Design the spindle of a desk clamp, turned by hand with about 3 N m and pushing with 1.5 kN.

From the bottom up it meets three neighbours:
- A plastic knob, moulded over its lower end and enclosing the first 17.5 mm. It must neither slip round nor pull off.
- A jaw 6 mm thick, tapped M10 x 1.5.
- A pressure plate 3 mm thick with a 7.4 mm hole. The plate rests on the spindle and must stand still while the spindle turns. An M4 x 8 screw with a 0.8 mm washer keeps it on; both sit in a dish 4.5 mm deep, and the screw's head is 2.2 mm high.

The travel between knob and plate must be at least 70 mm. Used indoors and touched now and then; 100,000 a year.

The length follows from the stack: 17.5 mm in the knob, 6 mm of jaw and 71.5 mm of travel make 95 mm to the shoulder that pushes the plate.

At this volume I cold-head it from C10C wire and roll the thread, then finish it in black zinc. The 9 mm neck is the blank that the M10 thread is rolled on, so there is no undercut to turn. Below the neck is a hexagon, 13 mm across flats and 7 mm high. Its flats carry the torque into the plastic, and the plastic that fills in round the neck keeps the knob from pulling off.

A 7 mm spigot carries the plate. It is 3.5 mm long, so the washer clamps against the spigot and leaves the 3 mm plate 0.5 mm free. Spigot end, washer and head then rise 3.5 mm inside the dish, 1 mm below its rim. The M4 hole is 12 mm deep, more than the screw needs.

The part in FreeCAD (millimetres):

```python
"""Clamp screw."""

import math

import FreeCAD as App
import Part
from FreeCAD import Vector

M4 = 4
M10 = 10
SCREW_L = 95
HEX_AF, HEX_H, NECK_D, NECK_L = 13, 7, 9, 3  # the clamp screw's head in the knob
SPIGOT_D = 7
SPIGOT_L = 3.5
SPIGOT_BORE_L = 12

hex_r = HEX_AF / 2 / math.cos(math.pi / 6)
corners = [
    Vector(hex_r * math.cos(i * math.pi / 3), hex_r * math.sin(i * math.pi / 3), 0)
    for i in range(6)
]
head = Part.Face(Part.makePolygon(corners + corners[:1])).extrude(Vector(0, 0, HEX_H))
neck = Part.makeCylinder(NECK_D / 2, NECK_L, Vector(0, 0, HEX_H))
shank = Part.makeCylinder(
    M10 / 2, SCREW_L - HEX_H - NECK_L, Vector(0, 0, HEX_H + NECK_L)
)
spigot = Part.makeCylinder(SPIGOT_D / 2, SPIGOT_L, Vector(0, 0, SCREW_L))
bore = Part.makeCylinder(
    M4 / 2, SPIGOT_BORE_L, Vector(0, 0, SCREW_L + SPIGOT_L - SPIGOT_BORE_L)
)

screw = head.multiFuse([neck, shank, spigot]).cut(bore)

result = screw
Part.show(result)
```
